Behind its elbow, a toy robot's forearm is two 2.5 mm side plates, 24 mm deep with inner faces 18.5 mm apart, and a cross tie must keep them parallel there. Each plate has an upright slot for a tab 10 mm high and 2.5 thick, centred on the forearm's axis and 20.5 mm ahead of the tail post. The elbow's ram pulls and pushes on that post through a flat eye, 9.2 mm wide over its bindings and in the middle between the plates, and when the elbow is fully bent the eye swings up from below through the tie's plane, to about 1 mm under the axis. The tie itself feels only a few newtons as the plates try to lean; 30,000 a year.

The eye decides the shape. A plain cross plate would stop it before the elbow was fully bent, so this one is a bridge with its middle cut away from below. It is laser-cut from 2.5 mm MDF.

The notch is 11 mm wide, which leaves 0.9 mm each side of the eye's bindings. It reaches 1 mm above the axis, about 2 mm more than the eye needs. Its inner corners have a 2 mm radius, so that a crack does not start there.

The plate is 18 mm high, within the sides' 24. Above the notch 8 mm remains, and each leg is 3.75 mm wide, enough for the light leaning load.

The 18.5 mm body sets the distance between the sides. A 10 mm tab at each end goes through its plate and 3.5 mm beyond, where a silicone ring in its neck pulls the plate against the body.

CAD program (FreeCAD, mm):

```python
"""Tail tie."""

import FreeCAD as App
import Part
from FreeCAD import Vector

T = 2.5  # fibreboard, bought with its face printed
TAB = 10
TAB_R = 1
CORD = 1.6  # silicone lock ring
NECK = 0.5  # notch in each edge of a tab, for its ring
HEAD = 3.5  # a ringed tab beyond the plate that it locks
FORE_Y = 10.5  # to the middle of a side plate
CASE_HALF = 9
TIE_H = 2 * CASE_HALF
TAIL_NOTCH = (11, 20)


def rounded_plate(length, width, radius, centre):
    """A plate of thickness T, with its four upright edges rounded."""
    plate = Part.makeBox(length, width, T, centre - Vector(length / 2, width / 2, 0))
    upright = [e for e in plate.Edges if e.BoundBox.ZLength > T / 2]
    return plate.makeFillet(radius, upright)


def ringed_tab(x, high):
    """A tab that stands out toward +x; a neck and a head follow the plate that it passes."""
    length = high + HEAD
    tab = rounded_plate(length + 2 * TAB_R, TAB, TAB_R, Vector(x + length / 2 - TAB_R, 0, 0))
    for s in (-1, 1):
        centre = Vector(x + high + CORD / 2, s * (TAB / 2 - NECK + CORD / 2), 0)
        tab = tab.cut(Part.makeCylinder(CORD / 2, T, centre))
    return tab


FORE_HALF = FORE_Y - T / 2


def tie_blank():
    """A ringed cross plate between two sides."""
    plate = Part.makeBox(2 * FORE_HALF, TIE_H, T, Vector(-FORE_HALF, -TIE_H / 2, 0))
    tab = ringed_tab(FORE_HALF, T)
    opposite = tab.rotated(Vector(0, 0, 0), Vector(0, 0, 1), 180)
    return plate.multiFuse([tab, opposite]).removeSplitter()


# the plunger's eye swings into this notch
notch = rounded_plate(*TAIL_NOTCH, 2 * TAB_R, Vector(0, -TIE_H / 2, 0))

result = tie_blank().cut(notch).removeSplitter()
Part.show(result)
```
